This plate is the deck of a robot's welded pedestal; 200 a year. The datum is the arm's vertical axis. Below it stand four 40 mm square legs, centred at (±275, ±255) mm, joined by 40 mm rails flush with their outsides. A 390 mm square seat plate is welded under the middle. The arm's cast base passes down through the deck onto that seat: its foot is a disc of 180.5 mm radius with four ears on the diagonals, 44 mm wide, whose round ends reach 222 mm out, all left as cast. A 32 mm stop post passes through at (-217, 0) into a socket welded to the deck's underside; it ends the arm's turn, and bends at 14 kN along y, 138 mm above the deck. An M10 lifting eye with a 17 mm shank goes over each leg, for a 300 kg machine. The arm tips the seat with up to 2,400 N m. Indoors, painted.

Everything that this plate does is in its outline and its thickness, so it is laser-cut from S235 and welded in.

The outline covers the frame, 590 x 550 mm. The opening follows the base's foot and ears with at least 3.5 mm all round, because the casting is rough there and welding moves the frame. One arc rounds each ear, which leaves 5.5 mm at its sides. It still overlaps the seat plate by 11 mm at the middle of the three sides away from the post.

Load crosses 60 mm from the seat's edge to the side rails. 2,400 N m over 390 mm is 6.2 kN, and 6,200 × 60 / (390 × 15²/6) = 25 MPa in 15 mm plate. That thickness also gives the lifting eyes 15 mm of M10 thread, tapped right through.

The post's hole is 32.5 mm, a loose pass, as the socket below does the locating. Between it and the opening 16.7 mm of plate remains.

The post's blow is the plate's heaviest load. 14,000 N × 145.5 mm, down to the middle of the plate, is 2.04 kN m. Half goes each way along the 111 mm between the opening and the outer edge: 1,020,000 / (111 × 15²/6) = 245 MPa, just over the 235 MPa at which S235 yields, with no help counted from the rail below. The strip gives way fully only at 235 × 111 × 15²/4 = 1.47 kN m each way, so the post bends first, but the deck beside it may take a slight set.

The part in OpenSCAD (millimetres):

```openscad
// Top plate.

$fn = 360;

DRUM_R = 180;
EAR_PCD = 400;
EAR_R = 22;
EAR_STRAIGHT = 4;
PED_L = 590;
PED_W = 550;
TOP_T = 15;
WELL_GAP = 3.5;
TUBE = 40;
TUBE_T = 2;
LEG_X = (PED_L - TUBE) / 2;
LEG_Y = (PED_W - TUBE) / 2;
LEG_HOLE_D = 10;
POST_X = -217;
POST_D = 32;
EAR_D = 2 * EAR_R + EAR_STRAIGHT;

// The outline of the base's foot and of a circle round each ear, with a gap all round.
module well(gap) {
    circle(DRUM_R + 0.5 + gap);
    for (angle = [45 : 90 : 315])
        rotate(angle)
            translate([(EAR_PCD - EAR_STRAIGHT) / 2, 0])
                circle(EAR_D / 2 + gap);
}

module top_holes() {
    for (x = [-LEG_X, LEG_X], y = [-LEG_Y, LEG_Y])
        translate([x, y])
            circle(d = LEG_HOLE_D);
    translate([POST_X, 0])
        circle(d = POST_D + 0.5);
}

linear_extrude(TOP_T)
    difference() {
        offset(r = TUBE_T)
            square([PED_L - 2 * TUBE_T, PED_W - 2 * TUBE_T], center = true);
        well(WELL_GAP);
        top_holes();
    }
```
